- Visible ring at the wrist end of a prosthetic forearm. Under it, radial screws hold the forearm to the wrist's bearing housing.
- Datum: the end toward the hand, on the wrist's axis.
- It slides over a nylon nose, 41.4 mm in outside diameter, 25 mm long and 2.6 mm thick. Along the nose's underside runs a slot, 9.6 mm wide, by which the wrist's motor slides in; the motor reaches 20.5 mm from the axis.
- Inside the nose lies the aluminium housing, with five M3 threads 5.5 mm from the datum, at 30°, 90°, 180°, 270° and 330° from the underside.
- In front, after a gap of 1.7 mm with an O-ring, follows a ring 45 mm in diameter.
- Behind, the forearm's skin begins at about 41 × 40 mm.
- Load: 22 N m of bending and 2.1 N m of torque pass through the screws.
- Sweat and knocks; 240 a year.

Screw heads straight on thin nylon would sink in and work loose. A metal ring spreads their pressure round the nose, and hides its edge as well.

The outside follows the 45 mm ring in front. With a bore of 41.6 mm the collar slides on with 0.1 mm a side, and the wall is 1.7 mm. Over the last 5 mm the outside tapers to 43.2 mm, to lessen the step down to the forearm.

Five holes of 3.4 mm take the screws. The three at the sides and on top have flat spot faces, 6 mm wide and 0.7 mm deep, which sink the heads partly and leave 1 mm of metal under them. The two underneath bear on the round surface.

Aluminium 6061-T6 is turned from tube, so little is wasted on the bore. Then the holes are drilled, and anodising protects it from sweat.

CAD program (FreeCAD, mm):

```python
"""Collar. z runs along the wrist's axis, away from the hand, and +x points to the underside. The end toward the hand, the brief's datum, lies at z = -12."""

import math
import FreeCAD as App
import Part
from FreeCAD import Vector

LEAD_IN = 0.3  # the chamfer where a piece enters
WRIST_D = 45
COLLAR_X = (-12, 13)
COLLAR_BORE = 41.6
COLLAR_SCREW_X = -6.5
SUNK_ANGLES, KEEL_ANGLES = (90, 180, 270), (30, 330)  # the collar's screws, counted from the underside; the two there straddle the nose's slot
COLLAR_SCREW_ANGLES = SUNK_ANGLES + KEEL_ANGLES
SPOT_FACE = (6, 0.7)


def polar(radius, angle):
    return radius * math.cos(math.radians(angle)), radius * math.sin(math.radians(angle))


def cylinder(d, start, end):
    way = Vector(*end) - Vector(*start)
    return Part.makeCylinder(d / 2, way.Length, Vector(*start), way)


def turned(profile):
    """A solid of revolution about z from (diameter, z) corners."""
    points = [Vector(d / 2, 0, z) for d, z in profile]
    face = Part.Face(Part.makePolygon(points + points[:1]))
    return face.revolve(Vector(0, 0, 0), Vector(0, 0, 1), 360)


def collar_profile():
    a, b = COLLAR_X
    return [(WRIST_D - 1, a), (WRIST_D, a + 0.5), (WRIST_D, b - 5), (COLLAR_BORE + 1.6, b)]


part = turned([(COLLAR_BORE, COLLAR_X[0] + LEAD_IN), (COLLAR_BORE + 2 * LEAD_IN, COLLAR_X[0]), *collar_profile(), (COLLAR_BORE + 2 * LEAD_IN, COLLAR_X[1]), (COLLAR_BORE, COLLAR_X[1] - LEAD_IN)])
for angle in COLLAR_SCREW_ANGLES:
    part = part.cut(cylinder(3.4, (0, 0, COLLAR_SCREW_X), (*polar(WRIST_D, angle), COLLAR_SCREW_X)))
for angle in SUNK_ANGLES:
    part = part.cut(cylinder(SPOT_FACE[0], (*polar(WRIST_D / 2 - SPOT_FACE[1], angle), COLLAR_SCREW_X), (*polar(WRIST_D, angle), COLLAR_SCREW_X)))

result = part
Part.show(result)
```
